A drone's folding arm turns on this pin, by hand, through 139 degrees. Heights are from the underside of the body's floor plate.

- The plate has a 5.5 mm clearance hole from 0 to 5 mm.
- A hinge block has two lugs with reamed 5 mm holes, from 5 to 8.5 mm and from 37.5 to 41 mm.
- Between the lugs, the arm has two plastic bushes of 5.02 mm bore, from 8.5 to 16.5 mm and from 29.5 to 37.5 mm.

Thrust on the arm puts 9.6 N m of bending across the pin. It must not work out in flight, but must come out for service. Above the block there is a round recess 10 mm across and 5 mm deep, open at the top; below the plate there is free space of the same width, open on its outer side. Expect rain and grit. We use 3,200 a year.

The lugs' centres are 32.5 mm apart, so each takes 9,600 / 32.5 = 295 N. The nearest bush is centred 5.75 mm further in, which bends the pin with 295 x 5.75 = 1,700 N mm. At 4.96 mm diameter that is 142 MPa, well within hardened 420 stainless. The steel resists rain, and its hardness resists scoring by grit in the bushes.

The pin is turned from bar, hardened and then ground, since the 0.04 mm of play in the lugs depends on its diameter.

A groove near each end, 4 mm across and 0.8 mm wide, takes a standard E-clip. The grooves begin 41 mm apart, just outside the plate and the block, so the weak sections carry no bending. For service the lower clip slides off sideways, and the pin is pushed up and out. The upper clip is 9 mm across and has no room to slide off in the recess, but it passes out through it on the pin. Each end stands only 2 mm proud, and is chamfered to enter the bushes.

The part in build123d (millimetres):

```python
"""Hinge pin. z = 0 is its middle, 20.5 mm above the underside of the floor plate."""

import math
from build123d import *

ADD = Mode.ADD
CHASSIS_T = 5
HINGE_H = 36  # height of the hinge block
FOLD_PIN_D = 5
PIN_D, PIN_END, CLIP_GROOVE = FOLD_PIN_D - 0.04, 1.2, (4, 0.8)  # grooves for DIN 6799 4
PIN_GRIP = CHASSIS_T + HINGE_H
PIN_L = PIN_GRIP + 2 * (CLIP_GROOVE[1] + PIN_END)


def outline(points, r=0, on=Plane.XY):
    """A polygon with its corners rounded by r, or by a third number in the point."""
    if sum(a[0] * b[1] - a[1] * b[0] for a, b in zip(points, points[1:] + points[:1])) < 0:
        points = points[::-1]
    corners, edges = [], []
    for a, b, c in zip(points[-1:] + points, points, points[1:] + points[:1]):
        at, radius = Vector(*b[:2]), b[2] if len(b) > 2 else r
        back, ahead = ((Vector(*p[:2]) - at).normalized() for p in (a, c))
        half = math.radians(back.get_angle(ahead)) / 2
        run, rise = radius / math.tan(half), radius / math.sin(half) - radius
        corners.append([at + back * run, at + (back + ahead).normalized() * rise, at + ahead * run] if radius else [at])
    for corner, following in zip(corners, corners[1:] + corners[:1]):
        if len(corner) > 1:
            edges.append(Edge.make_three_point_arc(*corner))
        edges.append(Edge.make_line(corner[-1], following[0]))
    return Sketch([on * Face(Wire(edges))])


def lathe(points, mode=ADD, on=Plane.XY):
    """Revolves a profile of (diameter, z) about the plane's z."""
    profile = outline([(p[0] / 2, *p[1:]) for p in points], on=Plane(on.origin, on.x_dir, -on.y_dir))
    revolve(profile, Axis(on.origin, on.z_dir), mode=mode)


tip, (root, wide) = PIN_L / 2, CLIP_GROOVE
end_ = [(PIN_D, tip - PIN_END - wide), (root, tip - PIN_END - wide), (root, tip - PIN_END), (PIN_D, tip - PIN_END), (PIN_D, tip - 0.4), (PIN_D - 0.8, tip), (0, tip)]
with BuildPart() as pin:
    lathe([(d, -z) for d, z in end_[::-1]] + end_)

result = pin.part
```
